Each rotor of a toy quadcopter is driven through one gear stage. This is the large wheel on the rotor's shaft. Heights are from the ground.

- Mesh with a nylon pinion: 9 teeth, module 0.4, 20 degrees, profile shift +0.4, 13 mm away, z = 23.3 to 27.3.
- Sit fast on a knurled 2 mm steel shaft, whose 3.2 mm head lies below z = 21.6.
- Pass the rotor's lift, 0.62 N, from that head to a bronze bush 4 mm across, whose lower face is at z = 28.2.
- Carry 8 mN m at 5,600 rpm, with no oiling by the user.
- Stay within 11.8 mm of the axis, and below z = 26.5 beyond 6.6 mm from it.
- Keep mass low, because the aircraft carries four. That makes 400,000 a year.

The 13 mm centre distance and the pinion fix the teeth: 2 x 13 / 0.4 - 9 = 56, with a shift of -0.4 to match. The ratio is 6.2.

Acetal runs dry against nylon and moulds accurately, so injection moulding gives finished teeth. The tooth force is only 8 / 11.2 = 0.7 N. A 2.2 mm face is ample, and it stays within the pinion's 4 mm when the shaft floats.

The rim needs that width but the middle doesn't, so the web is 0.9 mm thick with six 4.2 mm holes.

The hub is much longer than the face, 6.4 mm, for two reasons: it gives the 1.96 mm bore a long grip on the knurl, and its ends reach both the shaft's head and the bush. Its top is 3.8 mm across, just inside the bush's face, and leaves 0.2 mm of play below it. Both ends of the bore are chamfered for pressing.

The part in CadQuery (millimetres):

```python
"""Main gear."""

import math
import cadquery as cq

DRAFT = 1  # degrees
MODULE = 0.4
GEAR_TEETH = 56
SHIFT = 0.4
BACKLASH = 0.1
PRESSURE_ANGLE = 20
GEAR_Z, GEAR_W, GEAR_TIP_R, GEAR_RIM_R, GEAR_WEB, GEAR_BORE = 23.6, 2.2, 11.42, 9.5, 0.9, 1.96
GEAR_HUB_D, GEAR_HUB_Z, GEAR_HOLES, GEAR_HOLE_D, GEAR_HOLE_R = 4.4, (21.6, 28), 6, 4.2, 6.2
LEAD_IN = 0.3


def lean(height, degrees=DRAFT):
    return abs(height) * math.tan(math.radians(degrees))


def post(x, y, root_z, tip_z, d, draft=DRAFT):
    """A boss or core pin that measures d at its tip and widens toward its root."""
    height = tip_z - root_z
    return cq.Solid.makeCone(
        d / 2 + lean(height, draft), d / 2, abs(height), cq.Vector(x, y, root_z), cq.Vector(0, 0, height)
    )


def gear_outline(plane, teeth, shift, tip_r):
    """Involute teeth, the first on +x."""
    pitch_r, alpha = MODULE * teeth / 2, math.radians(PRESSURE_ANGLE)
    base_r, root_r = pitch_r * math.cos(alpha), pitch_r - MODULE * (1.35 - shift)
    thickness = MODULE * (math.pi / 2 + 2 * shift * math.tan(alpha)) - BACKLASH / 2

    def flank(r, tooth, side):
        roll = math.acos(min(base_r / r, 1))
        angle = 2 * math.pi * tooth / teeth + side * (thickness / 2 / pitch_r + math.tan(alpha) - alpha - math.tan(roll) + roll)
        return r * math.cos(angle), r * math.sin(angle)

    middle_r = (base_r + tip_r) / 2
    outline = plane.moveTo(*flank(root_r, 0, -1))
    for k in range(teeth):
        if k:
            outline = outline.lineTo(*flank(root_r, k, -1))
        outline = (
            outline.lineTo(*flank(base_r, k, -1))
            .threePointArc(flank(middle_r, k, -1), flank(tip_r, k, -1))
            .lineTo(*flank(tip_r, k, 1))
            .threePointArc(flank(middle_r, k, 1), flank(base_r, k, 1))
            .lineTo(*flank(root_r, k, 1))
        )
    return outline.close()


gear = gear_outline(cq.Workplane("XY", origin=(0, 0, GEAR_Z)), GEAR_TEETH, -SHIFT, GEAR_TIP_R).extrude(GEAR_W)
middle = GEAR_Z + GEAR_W / 2
for way, end_z in zip((-1, 1), GEAR_HUB_Z):
    gear = gear.cut(post(0, 0, middle + way * GEAR_W, middle + way * GEAR_WEB / 2, 2 * GEAR_RIM_R, 10))
    gear = gear.union(cq.Workplane(obj=post(0, 0, middle, end_z, GEAR_HUB_D - 0.6 * (way > 0), DRAFT)))

gear = (
    gear.faces(">Z").workplane(origin=(0, 0, 0))
    .polarArray(GEAR_HOLE_R, 0, 360, GEAR_HOLES)
    .hole(GEAR_HOLE_D)
)
gear = (
    gear.faces(">Z").workplane(origin=(0, 0, 0))
    .cskHole(GEAR_BORE, GEAR_BORE + 2 * LEAD_IN, 90)
)
gear = gear.faces("<Z").edges(cq.selectors.RadiusNthSelector(0)).chamfer(LEAD_IN)

result = gear
```
